We need a holder for dowel drills in a two-spindle boring head, 600 a year. It joins the drill to its spindle and passes the thrust on.

All lengths run forward from the front face of a ball thrust bearing, 8 x 16 mm, which your part presses on.

The spindle is 8.00 in diameter and projects 18, with a cross hole of 3.03 at 11 for a 3 x 14 pin. A lip seal for a 12 mm shaft sits at 1.8 to 4.8, and the housing's face is level with its front. The second drill's axis can come as close as 18.9, with the same holder on it.

The drills are 70 long, with a 10 x 27 shank that has a flat 4 from the axis. With the head drawn back, the board's face is at 97.7, and the tip must stay behind it.

Speed 3,450 rpm; torque up to 4.1 N·m; thrust up to 779 N if one drill takes it all. Users change drills by hand.

Two things fix the length. The tip must stay behind 97.7 mm, so a 70 mm drill may start at 27.7 at most; it starts at 26. The full 27 mm shank then ends at 53, which is the chuck's length.

The body is 17 mm in diameter. Two chucks at 18.9 mm still pass with 1.9 mm between them, and 3.5 mm of wall remains round the shank. From the drill's flat to the surface there is 4.5 mm, so the 4 mm M5 set screw sits 0.5 mm deep. In a 15.5 mm body it would have only 3.75 mm, stand 0.25 mm proud and could catch a finger or a sleeve at 3,450 rpm. The screw holds by 3 mm of thread, under four turns, so it wants tightening with care.

At the rear a 12 mm neck, 5.5 mm long, runs in the seal and presses on the bearing. The spindle is pressed into a 7.985 mm bore, and the pin secures it: 4.1 N·m across 8 mm is 512 N, or 72 MPa in each shear plane.

A web separates the two bores; with drill and pin removed, its 4 mm hole lets a drift push the spindle out. C45 bar, turned and reamed, then oiled, is strong enough. The neck is also plunge-ground to Ra 0.2 to 0.8 µm, because the fine spiral that turning leaves can carry grease out under the seal's lip.

The part in CadQuery (millimetres):

```python
"""Bit chuck."""

import cadquery as cq

PIN_TIGHT = 0.02
EDGE_BREAK = 0.5
NEEDLE = (8, 12, 10)
LIP_SEAL = (12, 16, 3)
CHUCK_D = 17  # sinks the 4 mm set screw on the drill's flat
CHUCK_L = 53
BIT_D = 10
CHUCK_SCREW_Z = 43
CHUCK_NECK_L, CHUCK_SEAT_D, CHUCK_SEAT_L, CHUCK_PIN, CHUCK_PIN_Z = 5.5, NEEDLE[0] - 0.015, 18, (3, 14), 11  # pressed on the spindle and cross-pinned
BIT_SHANK_L = 27
CHUCK_DRILL_D, CHUCK_FLOOR, CHUCK_WEB_BORE = BIT_D - 0.2, CHUCK_L - BIT_SHANK_L - 1, 4  # room under the reamer, and for a drift


chuck = (
    cq.Workplane("XY")
    .circle(LIP_SEAL[0] / 2)  # neck plunge-ground to Ra 0.2 to 0.8 for the seal
    .extrude(CHUCK_NECK_L)
    .faces(">Z")
    .workplane()
    .circle(CHUCK_D / 2)
    .extrude(CHUCK_L - CHUCK_NECK_L)
    .faces("<Z or >Z")
    .edges()
    .chamfer(EDGE_BREAK)
)

chuck = chuck.faces(">Z").workplane().hole(CHUCK_WEB_BORE)
chuck = chuck.faces("<Z").workplane().hole(CHUCK_SEAT_D, CHUCK_SEAT_L + 1)

cross_pin = (
    cq.Workplane("XZ")
    .center(0, CHUCK_PIN_Z)
    .circle((CHUCK_PIN[0] - PIN_TIGHT) / 2)
    .extrude(CHUCK_D, both=True)
)
chuck = chuck.cut(cross_pin)

chuck = chuck.faces(">Z").workplane().hole(CHUCK_DRILL_D, CHUCK_L - CHUCK_FLOOR)
chuck = chuck.faces(">Z").workplane().hole(BIT_D, BIT_SHANK_L)  # dowel drill shank 10 x 27

screw_hole = cq.Workplane("XZ").center(0, CHUCK_SCREW_Z).circle(5 / 2).extrude(CHUCK_D)
chuck = chuck.cut(screw_hole)

result = chuck
```
